- Holds one plastic practice disc, 40 in diameter and 12 high, on a robot's worktop, so that a gripper finds it again.
- 7,500 a year.
- The gripper comes from above and needs at least 7 mm of the disc's side free.
- Trainees teach the positions by hand, so a disc may arrive 1 mm off centre and must still drop in.
- Datum: disc centre on the worktop. Two M4 threads, 10 deep, lie at (−21, −21) and (21, 21).
- The next holder may be centred 70 away.
- Screw heads must not catch the fingers.
- Loads are only the disc's weight and an occasional push from the gripper. Some coolant.

A disc that arrives 1 mm off has to find its own way in. The recess is 40.5 in diameter, a quarter of a millimetre of play all round, with a 1 mm chamfer at its mouth. Together they catch a disc 1.25 off centre.

The recess is 3 deep, so 9 mm of the disc stands free for the fingers. The plate is 8 thick, which leaves 5 under the disc and room to sink the M4 heads: counterbores of 8 diameter and 4 deep bring them flush.

The screws lie on a diagonal, so a 56 mm square holds recess and screws, with 3 mm of metal outside each counterbore. Holders 70 apart keep a 14 mm gap. I mill it from thicker 6061 plate in two vise settings: the first cuts the outline, recess and holes from above, the second holds it upside down in soft jaws and takes off the stock that the vise gripped. Then I tumble and anodise it against coolant.

CAD program (build123d, mm):

```python
"""Nest."""

from build123d import *

CLEAR = {2.5: 2.9, 3: 3.4, 4: 4.5, 5: 5.5, 6: 6.6, 8: 9}
NEST = 56
NEST_THICK = 8
NEST_DEPTH = 3
NEST_LEAD = 1
NEST_SCREWS = [(-21, -21), (21, 21)]
PUCK = 40


def pins(places, diameter, z0, z1, place=Location()):
    return [place * Solid.make_cylinder(diameter / 2, abs(z1 - z0), Plane((x, y, min(z0, z1)))) for x, y in places]


def rounded(width, depth, radius, place=Location()):
    face = Face.make_rect(width, depth)
    return place * face.fillet_2d(radius, face.vertices())


def cut(*tools):
    add(list(tools), mode=Mode.SUBTRACT)


with BuildPart() as nest:
    extrude(rounded(NEST, NEST, 5), NEST_THICK)
    cut(*pins([(0, 0)], PUCK + 0.5, NEST_THICK - NEST_DEPTH, NEST_THICK))
    chamfer(nest.edges().filter_by(GeomType.CIRCLE).group_by(Axis.Z)[-1].sort_by(SortBy.RADIUS)[-1], NEST_LEAD)
    with Locations((0, 0, NEST_THICK)), Locations(NEST_SCREWS):
        CounterBoreHole(CLEAR[4] / 2, 4, 4)

result = nest.part
```
